- Insulates the rear half of a stepper motor's stator from its coils and carries the circuit board.
- Datum: the stack's rear face and the motor axis.
- Stack: 20 mm long, with eight slots between octagons 29.4 and 37.6 mm across flats. Poles are 4 mm wide; slits of 1.4 mm between the pole shoes let the winding needle in. A second former lines the front half.
- Coils: 35 turns of 0.35 mm wire on each pole, built up 3.1 mm deep.
- Board: 1 mm thick, its near face 5.5 mm from the stack, with two 1.4 mm holes 3 mm either side of centre and 14.3 mm out. It must stay on for good and clear the end turns.
- Temperature: about 75 °C in use, 116 °C for short spells.
- 20,000 a year.

One moulding in flame-retardant PA6 does both jobs: it insulates, and it is tough enough to push into the stack and to stake. PA6 bears 75 °C steadily but 116 °C only for a while.

Sleeves 9.95 mm long line the slots and stop just short of the middle, so the two formers cannot hold each other off the stack. They start 0.85 mm thick and thin slightly with 0.5° of draft. Outside the stack, a ring and inner cheeks 4 mm high keep the end turns in place, and a 0.85 mm saddle keeps the wire off each pole's edge. The slits are left open for the needle.

Two 2.4 mm posts stand 5.5 mm high on one cheek, away from the slits, and hold the board above the coils. Their 1.2 mm pegs pass through the board and are heat-staked into 2.4 mm heads, which needs no screws. The pegs are moulded straight, because 2.4 mm heads would not pass the board's 1.4 mm holes. They are 3 mm long: 1 mm for the board and 2 mm to melt into a head 0.5 mm high.

The model, in CadQuery:

```python
"""Rear former."""

from math import cos, radians, sin, tan
import cadquery as cq

STATOR_L = 20
POLES = 8
POLE_W = 4
SLIT = 1.4
SHOE_R = 14.7
YOKE_R = 18.8
FORMER_WALL = 0.85
FORMER_H = 4
FORMER_PLAY = 0.05
FORMER_DRAFT = 0.5
PEG_X = 3
PEG_Y = 14.3
PEG_D = 1.2
PEG_HEAD_H = 0.5
POST_D = 2.4
POST_H = 5.5
LINING = FORMER_PLAY + FORMER_WALL
COIL_R, COIL_L, SADDLE_W = SHOE_R + LINING, YOKE_R - SHOE_R - 2 * LINING, POLE_W + 2 * LINING
PEGS = [(-PEG_X, PEG_Y), (PEG_X, PEG_Y)]
BOARD_T = 1


def octagon(r):
    """Corners of an octagon with flats at r, one of them facing +x."""
    a = radians(180 / POLES)
    return [
        (r / cos(a) * cos((2 * i + 1) * a), r / cos(a) * sin((2 * i + 1) * a))
        for i in range(POLES)
    ]


def drafted_octagon(r, top_r):
    return (
        cq.Workplane("XY")
        .polyline(octagon(r))
        .close()
        .workplane(offset=FORMER_H)
        .polyline(octagon(top_r))
        .close()
        .loft(ruled=True)
    )


def slits():
    """The winding needle's way into each slot."""
    return (
        cq.Workplane("XY")
        .polarArray(SHOE_R, 180 / POLES, 360, POLES)
        .rect(2 * (YOKE_R - SHOE_R), SLIT)
        .extrude(FORMER_H)
    )


def sleeve_outline(draft):
    """The lining of one slot, open at the slit, thinned by the draft on every side."""
    a = radians(180 / POLES)
    yoke, yoke_in = YOKE_R - FORMER_PLAY - draft, YOKE_R - LINING + draft
    shoe, shoe_in = SHOE_R + FORMER_PLAY + draft, COIL_R - draft
    pole, pole_in = POLE_W / 2 + FORMER_PLAY + draft, SADDLE_W / 2 - draft
    slit = (SLIT / 2 + draft) / cos(a)
    half = [
        (yoke, yoke * tan(a)),
        (yoke, pole),
        (shoe, pole),
        (shoe, shoe * tan(a) - slit),
        (shoe_in, shoe_in * tan(a) - slit),
        (shoe_in, pole_in),
        (yoke_in, pole_in),
        (yoke_in, yoke_in * tan(a)),
    ]
    # the other half mirrors across the slot's middle
    other = [
        (x * cos(2 * a) + y * sin(2 * a), x * sin(2 * a) - y * cos(2 * a))
        for x, y in half[-2:0:-1]
    ]
    return half + other


def make_front_former():
    rise = FORMER_H * tan(radians(FORMER_DRAFT))
    ring, cheeks = [
        drafted_octagon(outer, outer - rise).cut(drafted_octagon(inner, inner + rise))
        for inner, outer in ((COIL_R + COIL_L, YOKE_R - FORMER_PLAY), (SHOE_R + FORMER_PLAY, COIL_R))  # a ring and cheeks flank the end turns
    ]
    saddles = (  # a saddle on each pole
        cq.Workplane("XY")
        .polarArray(COIL_R + COIL_L / 2, 0, 360, POLES)
        .box(COIL_L + FORMER_WALL, SADDLE_W, FORMER_WALL, centered=(True, True, False))
    )
    former = ring.union(cheeks).union(saddles).cut(slits())

    # sleeves cover pole, shoe and yoke
    depth = STATOR_L / 2 - FORMER_PLAY
    sleeve = (
        cq.Workplane("XY")
        .polyline(sleeve_outline(0))
        .close()
        .workplane(offset=-depth)
        .polyline(sleeve_outline(depth * tan(radians(FORMER_DRAFT))))
        .close()
        .loft(ruled=True)
    )
    for i in range(POLES):
        former = former.union(sleeve.rotate((0, 0, 0), (0, 0, 1), i * 360 / POLES))
    return former


melt_l = PEG_HEAD_H * (POST_D / PEG_D) ** 2  # melts into a head as wide as the post

# posts on a cheek, out of the needle's way, hold the board over the coils; their pegs are moulded straight, and staked once the board is on
posts = cq.Workplane("XY").pushPoints(PEGS).circle(POST_D / 2).extrude(POST_H)
pegs = cq.Workplane("XY", origin=(0, 0, POST_H)).pushPoints(PEGS).circle(PEG_D / 2).extrude(BOARD_T + melt_l)

result = make_front_former().union(posts).union(pegs)
```
